Please design the disc that carries the abrasive ring of a dicing blade. We need 4,000 a year.

Datum: bore axis and mid-plane. It sits on a plain 32 mm g6 spindle, clamped at 3 kN by flat flanges 75 to 100 mm across. Bronze and diamond powder, pressed at 650 °C round your edge, forms the ring: 1.5 mm thick from 136 to 150 mm diameter, filling any space inside that.

The disc follows the ring into a 1.5 mm slot, with 0.1 mm clear each side after 0.03 mm of tolerances. At 75 mm radius the ring sees 25 N of drag, 80 N inwards and 10 N sideways; the last may move the edge 0.15 mm. The ring must not turn or slide sideways.

Heat may warp the disc, so it is trued with the ring on, clear of the thick part. Coolant is inhibited water.

Thickness comes first. With 37.5 mm free beyond the small flange, a strip 56 mm wide and 1.2 mm thick moves about 0.11 mm under 10 N; at 1.0 mm it would move 0.18 mm. At 1.2 mm the disc clears the slot by 0.15 mm a side, 0.12 mm after tolerances.

Spring steel flexes back after most knocks. It is laser-cut from hardened 1.5 mm strip, leaving 0.15 mm a face to grind. The bore is a plain 32 H7, as flange friction carries the torque.

The edge is 135.6 mm across, so the grinding wheel has 0.2 mm to run out before the ring steps up. Round it, 130 gullets of 1.5 mm radius bite 0.3 mm deep and key the ring against turning. A groove, 0.6 mm wide at the tips and 0.2 mm at its 134.5 mm floor, stops it sliding sideways. Its taper lets in both grinding wheel and powder.

The part in CadQuery (millimetres):

```python
"""Core. Ground steel disc, clamped by the saw's flanges; its teeth drive the rim, its groove holds it sideways."""

import cadquery as cq

BORE_D = 32  # ISO 286 H7, for a saw spindle of 32 g6
CORE_T = 1.2  # clears each wall of the cut by 0.15
TEETH = 130
ROOT_D = 135
GULLET_R = 1.5
TOOTH_H = 0.3
GROOVE_D, GROOVE_W, GROOVE_FLOOR = 134.5, 0.6, 0.2  # round the middle of the core's edge
CORE_D = ROOT_D + 2 * TOOTH_H
GROOVE = [(CORE_D / 2, -GROOVE_W / 2), (GROOVE_D / 2, -GROOVE_FLOOR / 2),
          (GROOVE_D / 2, GROOVE_FLOOR / 2), (CORE_D / 2, GROOVE_W / 2)]
thickness = CORE_T
bore = BORE_D

groove = cq.Workplane("XZ").polyline(GROOVE).close().revolve(360, (0, 0, 0), (0, 1, 0))
gullets = (
    cq.Workplane("XY")
    .polarArray(ROOT_D / 2 + GULLET_R, 0, 360, TEETH)
    .circle(GULLET_R)
    .extrude(thickness, both=True)
)

core = (
    cq.Workplane("XY")
    .circle(CORE_D / 2)
    .circle(bore / 2)
    .extrude(thickness / 2, both=True)
    .cut(groove)
    .cut(gullets)
)

result = core
```
